Design the quarter-turn fastener that holds a small hatch on a pool robot's cover; an owner opens it with a coin. The hatch is 2.5 mm thick and lies on a 2.5 mm ledge, so the fastener grips 5 mm below the hatch's top face. It enters a keyhole in the hatch: a 7.4 mm hole with a slot 5.3 mm wide and 17.8 mm long. An O-ring of 7 x 2 mm lies round the hole in a seat 12.2 mm wide and 1 mm deep, and must act as the spring. Stops on the hatch, which reach 3 mm below the ledge, end the turn at 0 and 90 degrees, and a 0.3 mm ridge under the ledge must be ridden over. Sand and chlorinated water get everywhere. We need 30,000 a year.

It has to turn, slide over a ridge and never seize, so I choose acetal, which is slippery and hardly swells in water; its life in chlorine is to be tested. It is injection moulded, with a slide between the head and each wing.

The shank is about 7 mm, free in the 7.4 mm hole. Two wings span 17 mm and are 4.8 mm wide, so they drop through the slot. Their upper faces lie 5.6 mm under the head. With 5 mm to grip, the head stands 0.6 mm proud, and the ring has 1 + 0.6 = 1.6 mm of room: a squeeze of 0.4 mm that keeps the wings drawn up. Pressing 0.3 mm further lets them pass the ridge.

Each wing's upper edges are ramped by 0.7 mm over 1.5 mm, so turning draws the hatch down. The wings are 3 mm thick, enough to meet the stops squarely.

The head is 20 mm across and 2.2 mm thick, with a coin slot 2.2 mm wide. A 2.6 mm bore from below keeps the shank from sinking as it cools.

The part in CadQuery (millimetres):

```python
"""Turn fastener."""

import math
import cadquery as cq

WALL = 2.5
DRAFT = 0.6
SLOPE = math.tan(math.radians(DRAFT))
KNOB_LIFT = 0.6
WING_R = 8.6
WING_W = 4.8
WING_T = 3
KNOB_D = 20


def ring(*profile):
    """A solid of revolution about z from (radius, height) corners."""
    return cq.Workplane("XZ").polyline(profile).close().revolve(360, (0, 0, 0), (0, 1, 0))


WING_Z = -2 * WALL - KNOB_LIFT


def make_turn_fastener():
    end, half = WING_Z - WING_T, WING_W / 2
    wings = [(-half, end), (half, end), (half, WING_Z - 0.7), (half - 1.5, WING_Z), (1.5 - half, WING_Z), (-half, WING_Z - 0.7)]  # their ramps draw the hatch down
    # the origin is under the head
    knob = ring(
        (0, end),
        (6.9 / 2, end),
        (6.9 / 2 - SLOPE * end, 0),
        (KNOB_D / 2, 0),
        (KNOB_D / 2 - 0.1, 1.4),
        (KNOB_D / 2 - 1, 2.2),
        (0, 2.2),
    )
    tip = WING_R - 0.1
    wing_ends = ring((0, end - 1), (tip, end - 1), (tip + SLOPE * (1 - end), 0), (0, 0))
    bar = cq.Workplane("YZ").polyline(wings).close().extrude(WING_R, both=True)
    slot = cq.Workplane("XY").workplane(offset=1).rect(2.2, 13).extrude(2)
    bore = cq.Workplane("XY").workplane(offset=end - 1).circle(2.6 / 2).extrude(-end)
    return (
        knob.union(bar.intersect(wing_ends))
        .cut(slot)  # for a coin; along the robot it is locked
        .cut(bore)
    )


result = make_turn_fastener()
```
